- Job: carry gears inside a gearbox and a belt pulley on top of it, to drive a floor robot's side brush.
- All heights are from the gearbox's underside. The same shaft must serve two places.
- Bearings: plain acetal bores of 2.15 mm, from 0 to 1.95 mm (2.2 in the second place) and from 14.15 to 18.2 mm. In the second place the shaft then runs inside a post, whose bore widens from 2.76 mm at 2.2 to 2.9 mm at its top, 9.55.
- Gears, with 2.24 mm bores: one from 9.8 to 13.2 mm in both places, and in the first place another from 2.2 to 9.8 mm. They must neither turn nor creep on the shaft.
- Pulley: a blind 1.94 mm bore, open at 18.65 mm and closed at 22.5.
- Belt: centred at 21 mm, about 1.8 N in each strand. Torque 2.5 N mm at 340 rpm.
- 400,000 a year.

The journals are 2.0 mm, running in 2.15 mm bores. The belt pulls 2.8 mm above the upper bearing: 3.6 × 2.8 / 0.785 = 13 MPa, so strength isn't the issue. Holding the gears in place is.

A thicker seat of 2.3 mm, knurled, runs from 2.8 to 13.2 mm and grips their 2.24 mm bores. It ends at a 3.6 mm collar, 0.7 thick. The gears are pressed up to the collar, so their height needs no gauge, and the collar's other face keeps 0.25 mm from the upper bearing. The seat starts above both lower bearings, so one shaft fits both places.

The top end is knurled for the pulley and reaches the floor of its bore. At 400,000 a year I have the shaft headed from stainless wire: turning it from 3.6 mm bar would cut away over 60% of the steel.

The part in CadQuery (millimetres):

```python
"""Pulley shaft. The gearbox's underside lies at z = 25."""

import cadquery as cq

PULLEY_TOP = 48.3
SHAFT = 2
GEAR_SEAT = 2.3
STOP_D = 3.6
STOP_T = 0.7
BORE_END = 0.8
BOX_LOW = 25
GEAR_LOW, GEAR_HIGH = 27.2, 38.2  # lower end of the lower gear's hub, upper end of the upper gear's
PULLEY_SHAFT = BOX_LOW + 0.2, PULLEY_TOP - BORE_END, GEAR_HIGH, GEAR_LOW + 0.6


def shaft_profile(low, high, stop, seat_end):
    """Two journals, and between them a thicker seat that ends at a collar."""
    r, seat = SHAFT / 2, GEAR_SEAT / 2
    return [
        (0, low),
        (r - 0.2, low),
        (r, low + 0.2),
        (r, seat_end - 0.3),
        (seat, seat_end),
        (seat, stop),
        (STOP_D / 2, stop),
        (STOP_D / 2, stop + STOP_T),
        (r, stop + STOP_T),
        (r, high - 0.2),
        (r - 0.2, high),
        (0, high),
    ]


shaft = (
    cq.Workplane("XZ")
    .polyline(shaft_profile(*PULLEY_SHAFT))
    .close()
    .revolve(360, (0, 0, 0), (0, 1, 0))
)

result = shaft
```
